Forty-four rollers, 2 mm thick and leaning 45° by turns on a 28.4 mm circle, carry the output of a small robot joint; this ring is the track for their rear side and goes in from behind once they are in place. With z forward from the rollers' plane, it sits in a steel ring bored 31.4 JS5 from z = -3.5 to 0.4 mm, and a clamped flange closes it off at z = -3.5, with a pilot of 28.795 mm that reaches 1.2 mm into it. The worst roller presses with 28 N, in grease, and a year's need is 1,500.

A rolling track this thin is best hard all through: 100Cr6, turned, hardened to 60 HRC, with face and outside ground first and the bore and flank ground from them.

The flank lies at 45° and is 1.15 mm wide. With 28 N on a roller of 1 mm radius, the contact sees √(28 × 115,000 / (π × 1.15 × 1)) = about 950 MPa before preload, and hardened steel stands some 4,000.

The outside is 31.415 mm, 0.015 mm over the seat, so the ring stays put while the joint is built. Pressing closes it by as much, so the bore is made 28.815 mm and ends at 28.8 mm, 0.005 mm over the pilot.

The ring ends at z = -0.4, well short of the seat's end. It therefore touches rollers and flange but no shoulder, and roller size sets the preload. A 0.2 mm chamfer on the leading outer edge starts the press.

CAD program (CadQuery, mm):

```python
"""Rear race. The outer raceway's rear flank. It is pressed in behind the rollers, flush with the outer ring, and the clamped brim backs it;
the rollers are graded to leave 0.004 of preload."""

import math
import cadquery as cq

EDGE = 0.2
RACE_D = 28.4
ROLLER_D = 2
RACE_GAP = 0.4
RELIEF_W = 0.8
RACE_V = ROLLER_D / math.sqrt(2)  # from the pitch circle to the bottom of each vee
RING_BORE = RACE_D + RACE_GAP
RING_REAR = -3.5
RACE_SEAT_D, RACE_PRESS = 31.4, 0.015  # the rear race is drawn free; pressed in, it closes by as much

mouth = RACE_V - (RING_BORE - RACE_D) / 2
root = RACE_D + 2 * (RACE_V - RELIEF_W / 2)

fitted = [
    (RING_BORE, RING_REAR),
    (RING_BORE, -mouth),
    (root, -RELIEF_W / 2),
    (RACE_SEAT_D, -RELIEF_W / 2),
    (RACE_SEAT_D, RING_REAR),
]

race = (
    cq.Workplane("XZ")
    .polyline([((d + RACE_PRESS) / 2, z) for d, z in fitted])
    .close()
    .revolve(360, (0, 0, 0), (0, 1, 0))
)
race = race.faces("<Z").edges(cq.selectors.RadiusNthSelector(0)).chamfer(EDGE)
race = race.faces(">Z").edges(cq.selectors.RadiusNthSelector(-1)).chamfer(EDGE)

result = race
```
